- The painter's grip on a roller frame, and the socket for an extension pole.
- Datum: pole socket's outer face, z = 0, on the grip's axis.
- Steel stem on that axis: 8 mm round from above down to z = 134.6, then changing to a flat 15.7 x 3.2 mm between z = 125 and 83. The flat lies in the frame's plane.
- Pole: 19.05 x 5.08 mm Acme thread, at least 20 mm engaged.
- Steel band round the mouth: 24.6 mm inside, 0.4 mm end wall, z = 0 to 9.5, with two inward dimples 0.6 mm deep at z = 5.5.
- The frame crosses above at z = 216.5; leave room for the hand.
- Gloved palm: 100 mm wide.
- Loads: 300 N pull, 6.25 N·m twist, 15 N·m bending from the pole.
- Paint and water; low cost; 100,000 a year.

Moulding polypropylene straight onto the stem saves a joint and a fitting step: the plastic closes over the flat's shoulders and faces, which then carry pull and twist.

A solid grip would be too thick to mould well. A core from the butt therefore hollows it, 17.2 mm wide at the mouth, and forks up both sides of the flat. That leaves a web at least 5.6 mm thick, with 1.2 mm of plastic or more over each face, and a 3 mm floor under the stem.

A straight core can't form the pole thread, so it is tapped afterwards, 28 mm deep. The drafted bore leaves the thread only 0.9 to 1.3 mm high.

The butt flares to 29.4 x 27 mm round the socket. Below it, a 24.7 mm spigot takes the steel band with 0.1 mm of interference, and a groove takes its dimples.

Above the flare, 116 mm remains for the palm, with a thumb flat and two shallow finger hollows in front.

The part in FreeCAD (millimetres):

```python
"""Handle."""

from math import cos, radians, sin, sqrt, tan
import FreeCAD as App
import Part
from FreeCAD import Vector

DRAFT, PIN_DRAFT = 0.7, 0.55
PRESS = 0.1  # interference of the ferrule, the steel band round the mouth
LEAD_IN = 0.4
ROD_D = 8
RETURN_Z = 220.5
STEM_DEPTH = 65
PADDLE_L, PADDLE_W, PADDLE_T, PADDLE_NECK = 42, 15.7, 3.2, 9.6  # the stem's flattened end, which the handle is moulded over
HANDLE_TOP, TOP_ARCH_R, TOP_EDGE_R = 148, 60, 0.7
LIP_H, LIP_Y = 2.5, 2  # raised edge behind the rod
FERRULE_D, FERRULE_L, FERRULE_R = 25.4, 9.5, 1.4
FERRULE_T = 0.4
DIMPLE_R = 1.5
DIMPLE_DEPTH = 0.6
DIMPLE_Z = 5.5
BUTT_Y = 13.5  # half the butt's depth
GRIP_ROWS = [
    (25, 25.2, 12.6, 12.6, 2),
    (45, 24, 12, 12, 2),
    (80, 22.6, 11.7, 11, 2),
    (120, 21, 10.6, 9.7, 2),
    (152, 19.7, 9.6, 9.2, 2.3),
]
FLARE = [(FERRULE_L, 14.7, BUTT_Y), (17, 14.4, 13.4), (24.5, 13.6, 12.9), (32, 12, 12.1)]  # height, half width, half depth
THUMB = [(12.3, 98), (11.1, 103.5), (9.1, 117), (7.3, 133), (7, 146)]
FINGERS = [(13.4, 49), (11.3, 55), (9.9, 66), (10.8, 79), (9.5, 90), (10.7, 102), (12.2, 108)]
THUMB_AXIS, FINGER_AXIS = 16, 4  # they are crowned about axes this far behind the stem
THUMB_STOP_R, SCOOP_REACH = 2.5, 8
MOULD_LINE_W, MOULD_LINE_H = 0.4, 0.15
HOLLOW_D, HOLLOW_END_R, FORK_D, FORK_R = 17.2, 1, 13, 1.2  # cored from the butt up both sides of the paddle
PADDLE_SKIN, STEM_FLOOR = 1.2, 3
POLE_MAJOR = 19.05
POLE_DEPTH = 28
POLE_LEAD_IN = 1.8
SLOPE = tan(radians(DRAFT))
STEM_Z = HANDLE_TOP - STEM_DEPTH
SPIGOT_R = FERRULE_D / 2 - FERRULE_T + PRESS / 2
DIMPLE_CENTRE = FERRULE_D / 2 + DIMPLE_R - DIMPLE_DEPTH


def rod_stem():
    """The rod's upright end, up to its first bend."""
    neck_z = STEM_Z + PADDLE_L + PADDLE_NECK
    x, y = PADDLE_W / 2, PADDLE_T / 2
    paddle = Part.makeBox(PADDLE_W, PADDLE_T, PADDLE_L, Vector(-x, -y, STEM_Z))
    flat = Part.makePolygon([
        Vector(px, py, STEM_Z + PADDLE_L)
        for px, py in ((-x, -y), (x, -y), (x, y), (-x, y), (-x, -y))
    ])
    rod = Part.Wire([Part.makeCircle(ROD_D / 2, Vector(0, 0, neck_z))])
    neck = Part.makeLoft([flat, rod], True)
    stem = Part.makeCylinder(ROD_D / 2, RETURN_Z - neck_z, Vector(0, 0, neck_z))
    return stem.fuse(neck).fuse(paddle)


def grip_section(z, width, front, back, fullness):
    points = []
    for angle in range(90, 450, 15):
        c, s = cos(radians(angle)), sin(radians(angle))
        r = (abs(c) ** fullness + abs(s) ** fullness) ** (-1 / fullness)
        points.append(Vector(r * c * width / 2, (back - front + r * s * (back + front)) / 2, z))
    curve = Part.BSplineCurve()
    curve.interpolate(Points=points, PeriodicFlag=True)
    return Part.Wire([curve.toShape()])


def flare_section(z, half_width, half_depth):
    if half_depth > half_width:
        major, minor = Vector(0, half_depth, z), Vector(-half_width, 0, z)
    else:
        major, minor = Vector(half_width, 0, z), Vector(0, half_depth, z)
    return Part.Wire([Part.Ellipse(major, minor, Vector(0, 0, z)).toShape()])


def scoop(floor, behind):
    """What a hollow takes off the handle's front: its floor line, swung about an upright axis behind the stem."""
    curve = Part.BSplineCurve()
    curve.interpolate([Vector(behind + front, behind, z) for front, z in floor])
    line = curve.toShape()
    (first, bottom), (last, top) = floor[0], floor[-1]

    # Find where the stop's arc leaves the floor line
    start, end = curve.FirstParameter, curve.LastParameter
    low, high = start, end
    for _ in range(50):
        u = (low + high) / 2
        point = line.valueAt(u)
        tangent = line.tangentAt(u)
        centre = point + Vector(tangent.z, 0, -tangent.x) * THUMB_STOP_R
        if centre.z < top - THUMB_STOP_R:
            low = u
        else:
            high = u
    middle = centre + (point - centre + Vector(0, 0, THUMB_STOP_R)).normalize() * THUMB_STOP_R

    stop_end = Vector(centre.x, behind, top)
    sides = Part.makePolygon([
        stop_end,
        Vector(behind + last + SCOOP_REACH, behind, top),
        Vector(behind + first + SCOOP_REACH, behind, bottom),
        Vector(behind + first, behind, bottom),
    ])
    section = Part.Wire([curve.toShape(start, u), Part.Arc(point, middle, stop_end).toShape()] + sides.Edges)
    return Part.Face(section).revolve(Vector(0, behind, 0), Vector(0, 0, -1), 180)


def handle_outside():
    handle = Part.makeLoft([grip_section(*row) for row in GRIP_ROWS], True, False, False, 8)
    # Arched top, and the higher lip behind the rod
    for top, back in ((HANDLE_TOP, LIP_Y), (HANDLE_TOP + LIP_H, LIP_Y + FERRULE_D)):
        arch = Part.makeCylinder(TOP_ARCH_R, FERRULE_D)
        arch.Placement = App.Placement(Vector(0, back, top - TOP_ARCH_R), App.Rotation(Vector(1, 0, 0), 90))
        waste = Part.makeBox(
            FERRULE_D, FERRULE_D, 4 * LIP_H, Vector(-FERRULE_D / 2, back - FERRULE_D, top - 2 * LIP_H)
        ).cut(arch)
        handle = handle.cut(waste)
    rims = [
        edge
        for face in handle.Faces
        if isinstance(face.Surface, Part.Cylinder)
        for edge in face.Edges
        if isinstance(edge.Curve, Part.BSplineCurve)
    ]
    handle = handle.makeFillet(TOP_EDGE_R, rims)

    # Flared butt and the ferrule's grooved spigot
    flare = [flare_section(*row) for row in FLARE]
    handle = handle.fuse(Part.makeLoft(flare, True, False, False, 8))
    groove = Part.makeTorus(DIMPLE_CENTRE, DIMPLE_R + FERRULE_T, Vector(0, 0, DIMPLE_Z))
    outline = Part.makePolygon([
        Vector(0, 0, FERRULE_T),
        Vector(0, SPIGOT_R - (FERRULE_R - FERRULE_T), FERRULE_T),
        Vector(0, SPIGOT_R, FERRULE_R),
        Vector(0, SPIGOT_R, FERRULE_L),
        Vector(0, 0, FERRULE_L),
        Vector(0, 0, FERRULE_T),
    ])
    butt = Part.Face(outline).revolve(Vector(0, 0, 0), Vector(0, 0, 1), 360).cut(groove)
    handle = handle.fuse(butt)
    handle = handle.cut(scoop(THUMB, THUMB_AXIS)).cut(scoop(FINGERS, FINGER_AXIS))

    # Mould line down the front, from the thumb stop to the butt's rim
    bottom = FERRULE_L + LEAD_IN
    height = HANDLE_TOP - 2 * THUMB_STOP_R - FERRULE_L
    front = Part.Face(Part.makePolygon([
        Vector(0, -FERRULE_D, bottom),
        Vector(0, 0, bottom),
        Vector(0, 0, bottom + height),
        Vector(0, -FERRULE_D, bottom + height),
        Vector(0, -FERRULE_D, bottom),
    ]))
    profile = front.common(handle).Faces[0].OuterWire
    ridge = [
        profile.translated(Vector(k * MOULD_LINE_W, MOULD_LINE_H if k else -MOULD_LINE_H, 0))
        for k in (-1, 0, 1)
    ]
    return handle.fuse(Part.makeLoft(ridge, True, True))


def prong_section(z, inset):
    """One side of the fork, drawn in all round by inset."""
    outer, flat, corner = FORK_D / 2 - inset, PADDLE_T / 2 + PADDLE_SKIN + inset, FORK_R - inset
    y = flat + corner
    x = sqrt((outer - corner) ** 2 - y ** 2)
    out = Vector(x, y, 0).normalize()
    middle = Vector(x, y, 0) + (out + Vector(0, -1, 0)).normalize() * corner
    tip = out * outer
    right = [Vector(x, flat, z), Vector(middle.x, middle.y, z), Vector(tip.x, tip.y, z)]
    left = [Vector(-p.x, p.y, z) for p in reversed(right)]
    return Part.Wire([
        Part.LineSegment(left[2], right[0]).toShape(),
        Part.Arc(*right).toShape(),
        Part.Arc(right[2], Vector(0, outer, z), left[0]).toShape(),
        Part.Arc(*left).toShape(),
    ])


def handle_hollow():
    """A round hollow that forks where the paddle lies in its web."""
    floor, mouth = STEM_Z - STEM_FLOOR, HOLLOW_D / 2
    end = (mouth - SLOPE * floor, floor)
    section = Part.makePolygon([
        Vector(x, 0, z)
        for x, z in [(0, 0), (mouth + POLE_LEAD_IN, 0), (mouth, POLE_LEAD_IN), end, (0, floor), (0, 0)]
    ])
    hollow = Part.Face(section).revolve(Vector(0, 0, 0), Vector(0, 0, 1), 360)
    end_edges = [
        edge
        for edge in hollow.Edges
        if isinstance(edge.Curve, Part.Circle) and abs(edge.Curve.Center.z - floor) < 1e-6
    ]
    hollow = hollow.makeFillet(HOLLOW_END_R, end_edges)

    length = STEM_FLOOR + PADDLE_L + PADDLE_NECK / 4
    prong = Part.makeLoft(
        [prong_section(floor, 0), prong_section(floor + length, length * tan(radians(PIN_DRAFT)))], True, True
    )
    return hollow.fuse(prong).fuse(prong.rotated(Vector(0, 0, 0), Vector(0, 0, 1), 180))


handle = handle_outside().cut(rod_stem()).cut(handle_hollow())
# The pole thread is tapped after moulding, as the moulds can't unscrew a core
handle = handle.cut(Part.makeCylinder(POLE_MAJOR / 2, FERRULE_T + POLE_DEPTH))

result = handle
Part.show(result)
```
